- Foot for one post of a wire cage that leads basketballs into a machine. The cage must come off with a hand tool.
- Datum: the post's axis.
- The post is a 12 mm steel rod, welded upright on the part.
- The part lies on a flat steel surface with two M5 threads, 40 and 65 mm from the post's axis on one line. At two posts this line runs square to the radius from the ball opening's centre. At the other two it runs outward, 15° off that radius, and the flat surface begins only 8 mm from the post's axis.
- Posts stand 163 mm from the centre of a round ball opening of 140 mm radius, which must stay free.
- Load: 100 N upward at the post, when someone pulls on the cage's rim.
- Four to a cage, 2,400 a year.

A rod cannot be screwed down by itself, so it gets a flat foot with both screws on one side, where a key can reach past the post.

The foot is a laser-cut strip of 4 mm S235, 18 mm wide and 83 mm long, with round ends. That leaves 3 mm round the 12 mm rod for its weld, and with the rod's axis 23 mm from the ball opening, and the strip running past the opening or outward, its edge stays 23 − 9 = 14 mm clear.

Two 5.5 mm holes lie 40 and 65 mm from the rod. The first sets the lever: 100 N × 40 mm = 4 N m. At that hole 12.5 mm of width remains, with a section modulus of 33 mm³, so the stress is 120 MPa, about half the yield of S235. The second screw keeps the foot from turning.

The strip is flat and symmetric, so it needs no bending and has no hand.

The part in CadQuery (millimetres):

```python
"""Cage tab."""

import cadquery as cq

CLEAR = {3: 3.4, 4: 4.5, 5: 5.5, 6: 6.6, 8: 9, 10: 11}  # clearance holes, by thread


def grid(xs, ys, about=(0, 0)):
    return [(about[0] + x, about[1] + y) for x in xs for y in ys]


TAB_T = 4
TAB_W = 18
TAB_HOLES = (40, 65)

tab = (
    cq.Workplane("XY")
    .pushPoints([(0, TAB_HOLES[1] / 2)])
    .slot2D(TAB_HOLES[1] + TAB_W, TAB_W, 90)
    .pushPoints(grid([0], TAB_HOLES))
    .circle(CLEAR[5] / 2)
    .extrude(TAB_T)
)

result = tab
```
